Welders change the wire reel on our robot several times a week, in gloves. The reel slides on a plastic hub and something has to keep it there.

- The hub is acetal. Its M48 × 2 thread starts at the reel's outer face and is 10 mm long.
- Reel bores vary from 50.5 to 53 mm.
- The reel has an 11 mm drive hole, 44.5 mm from the axis, which should stay visible so that the reel can be lined up.
- A cover leaves 14 mm in front of the reel.
- The reel weighs about 16 kg; allow 1 g along the axis when the robot stops.
- No tools. 400 a year.

A broad, flat ring nut with notches in its rim suits a gloved hand. I make it 76 mm across and 9 mm thick, with the M48 × 2 thread right through: three and a half turns between the chamfers, all on the hub's 10 mm of thread and well inside the 14 mm under the cover.

The outside diameter comes from the reel. The drive hole's inner edge lies 39 mm from the axis and the nut ends at 38, so the hole stays in sight. On the widest bore, 53 mm, the nut still bears on a ring 10.5 mm wide.

Load hardly matters: 16 kg at 1 g is 157 N. Acetal therefore does, and it runs on the hub's acetal thread without grease or rust. Edges are chamfered 1 mm, which helps the thread start and is kind to hands. It is turned from bar and its notches are milled, which needs no mould at this volume.

A smooth rim would offer only 7 mm of straight, slippery acetal between the chamfers, on which a greasy glove slips. So eight round notches run across the rim, 4 mm deep, milled with a 16 mm cutter and chamfered like the other edges. The same cutter rounds their upright corners to 2 mm. At the notches the nut still bears on 6.5 mm of the widest-bored reel.

The model, in build123d:

```python
"""Spool nut."""

from build123d import *

SPOOL_NUT = ([(76, 9)], [(48, 9)])
NUT_NOTCHES, NUT_CORNER, NUT_EDGE = (8, 16, 4), 2, 1  # notches for a gloved hand: count, cutter and depth; radius of their upright corners; chamfer


def shape(points):
    return Face(Wire.make_polygon(points))


def spin(points, place=Location(), mode=Mode.ADD):
    """Revolves (radius, z) points about the z of place."""
    revolve(place * shape([(r, 0, z) for r, z in points]), Axis(place), mode=mode)


def stepped(steps, inside=False, edge=0.5):
    """(radius, z) along the steps of a turned piece, with its outer corners chamfered."""
    out, z, sign = [], 0, -1 if inside else 1
    for k, (d, end) in enumerate(steps):
        first, last = (not 0 <= j < len(steps) or sign * (d - steps[j][0]) > 2.5 * edge for j in (k - 1, k + 1))
        out += [(d / 2 - sign * edge, z), (d / 2, z + edge)] if first and edge else [(d / 2, z)]
        out += [(d / 2, end - edge), (d / 2 - sign * edge, end)] if last and edge else [(d / 2, end)]
        z = end
    return out


def turned(outside, inside=(), edge=0.4, place=Location()):
    spin(stepped(outside, edge=edge) + (stepped(inside, True, edge)[::-1] if inside else [(0, outside[-1][1]), (0, 0)]), place)


with BuildPart() as nut:
    (d, height), (count, cutter, depth) = SPOOL_NUT[0][0], NUT_NOTCHES
    turned(*SPOOL_NUT, edge=0)  # the chamfers come last, to run round the notches too
    with PolarLocations((d + cutter) / 2 - depth, count):
        Cylinder(cutter / 2, 3 * height, mode=Mode.SUBTRACT)
    fillet(nut.edges().filter_by(Axis.Z).filter_by(lambda edge: edge.center().length > d / 2 - depth), NUT_CORNER)  # those of the rim only
    chamfer([edge for k in (0, -1) for edge in nut.edges().group_by(Axis.Z)[k]], NUT_EDGE)

result = nut.part
```
